- Keeps a toothed belt from running off the end of its pulley; one at each end of two pulleys.
- Seat: a spigot 33.7 mm in diameter and 2.5 mm long on a pulley of ferritic stainless steel. The outer 1 mm of the spigot must stay free for securing the ring.
- The ring's inner face rests against the ends of the teeth, whose tips are 36.48 mm across.
- The belt's back runs at 38.8 mm diameter. The belt may wander 1 mm and must not catch on the ring.
- The tightest housing opening round it is 44 mm wide.
- Up to 4,500 rpm, -10 to +60 °C, and it must not work loose.
- 4,000 a year.

A plain ring does this job, so it is turned from tube and parted off. That wastes little metal, and 4,000 simple rings a year suit a lathe.

The outside diameter of 42 mm stands 1.6 mm above the belt's back and stays 1 mm clear of the housing. Thickness is 1.5 mm, which leaves the last 1 mm of the spigot free.

The bore is 0.03 mm smaller than the spigot, for a press fit. This stretches the ring by about 0.03 / 33.7 x 200 GPa = 180 MPa at most. A 0.3 mm bevel on the inner edge of the bore starts it on the spigot. The steel is 430, like the pulley's, so the fit stays equally tight when warm.

The inner face is flat as far as the tooth tips, then falls away by 0.4 mm to the rim, so a wandering belt is led back instead of meeting a sharp edge.

The part in CadQuery (millimetres):

```python
"""Flange. The top face meets the teeth and falls away outside them to lead the belt in."""

import math
import cadquery as cq

SMALL_EDGE = 0.3
PITCH = 3
TEETH = 39
BELT_LAND = 0.38
PITCH_R = TEETH * PITCH / (2 * math.pi)
TIP_R = PITCH_R - BELT_LAND
FLANGE_D = 42
SPIGOT_D = 33.7
FLANGE_GRIP = 0.03
FLANGE_T = 1.5
FLANGE_LEAD = 0.4

bore = (SPIGOT_D - FLANGE_GRIP) / 2
result = (
    cq.Workplane("XZ")
    .polyline([
        (bore, 0), (FLANGE_D / 2, 0), (FLANGE_D / 2, FLANGE_T - FLANGE_LEAD), (TIP_R, FLANGE_T),
        (bore + SMALL_EDGE, FLANGE_T), (bore, FLANGE_T - SMALL_EDGE),
    ])
    .close()
    .revolve(360, (0, 0, 0), (0, 1, 0))
)
```
